A belt conveyor stands on four posts of 45 mm slotted aluminium profile. This part ties a left post to a right one, 300 mm apart face to face; there is one near the floor and one near the top, at the front and again at the rear. An M8 screw passes through each post on the rail's axis, and its head bears in the post's slot 6.5 mm short of the rail's end. A sheet cover lies flat over the outside of the posts. If somebody leans on the belt sideways with 300 N, each end of the rail sees about 35 N·m. The yearly need is 120.

What matters here is a stiff corner, because each end has to take 35 N·m. I saw the rail from the same 45 mm profile as the posts. Its end then covers the post's full face, and its side stays flush under the cover.

The moment tries to pry the joint open about the profile's edge, 22.5 mm from the screw, so the screw must hold 35/0.0225 = 1.6 kN. An M8 does that easily if the aluminium thread is long enough. The core is tapped 22 mm deep at both ends, and a 25 mm screw reaches 18.5 mm into it, more than twice its diameter. The only work is a square cut to 300 mm and two threads.

CAD program (CadQuery, mm):

```python
"""Stand cross rail."""

"""A length of profile along z. Both ends are tapped M8."""

import cadquery as cq

P = 45
CORE_D = 6.8
SLOT_HALF = [(7.1, 22.5), (7.1, 21.5), (4.1, 21.5), (4.1, 19), (11, 19), (11, 13), (5.6, 7.6)]
CORNER_VOID, CORNER_VOID_AT = 7.7, 16.85
CORE_THREAD = 22
BETWEEN_RAILS = 300

length = BETWEEN_RAILS
depth = CORE_THREAD

# Slotted aluminium profile
part = (
    cq.Workplane("XY")
    .rect(P, P)
    .extrude(length)
    .edges("|Z")
    .fillet(2)
    .faces(">Z")
    .workplane(origin=(0, 0, 0))
    .rarray(2 * CORNER_VOID_AT, 2 * CORNER_VOID_AT, 2, 2)
    .rect(CORNER_VOID, CORNER_VOID)
    .cutThruAll()
)

slot = [(-x, y) for x, y in SLOT_HALF] + SLOT_HALF[::-1]
slot_cutter = cq.Workplane("XY").polyline(slot).close().extrude(length)
for turn in (0, 90, 180, 270):
    part = part.cut(slot_cutter.rotate((0, 0, 0), (0, 0, 1), turn))

# Core, tapped M8 at both ends
part = part.faces(">Z").workplane(origin=(0, 0, 0)).hole(CORE_D)
for end in ("<Z", ">Z"):
    part = part.faces(end).workplane(origin=(0, 0, 0)).hole(8, depth)

result = part
```
